Each robot arm needs a plate for its type and rating data, 1,500 a year. It sits on the side of the base's connector box, a painted cast face. The flat part of that face is 71 mm long and 123 mm high, with rounded edges beyond it. The printed field is 45 mm wide and 65 mm high, and is marked later by others. The plate carries no load. It lives in abrasive dust and is wiped with damp cloths, and nobody should have to drill the casting for it.

A thin aluminium blank, bonded on, does this without holes in the box. I make it 53 × 75 mm, which leaves margins of 4 and 5 mm round the printed field and stays well inside the flat face, so no edge hangs over a rounding. With no load to carry, 0.5 mm is enough, and sheet that thin beds down on the adhesive. The corners have a 2 mm radius so that they don't catch a cloth. The outline is laser cut from 5052-H32 sheet, which needs no tool. Anodising gives a hard surface against the dust.

CAD program (OpenSCAD, mm):

```openscad
// Rating plate, drawn where it sits on the base: x from the robot's swivel axis, y up from the base's sole, the bonded face at z = 0.

$fn = 96;

RATING_PLATE = [[-233, 32], [-180, 107]];  // opposite corners
RATING_PLATE_R = 2;
RATING_PLATE_T = 0.5;

module rect(low, high, r) {
    translate(low + [r, r])
        offset(r = r)
            square(high - low - 2 * [r, r]);
}

linear_extrude(RATING_PLATE_T)
    rect(RATING_PLATE[0], RATING_PLATE[1], RATING_PLATE_R);
```
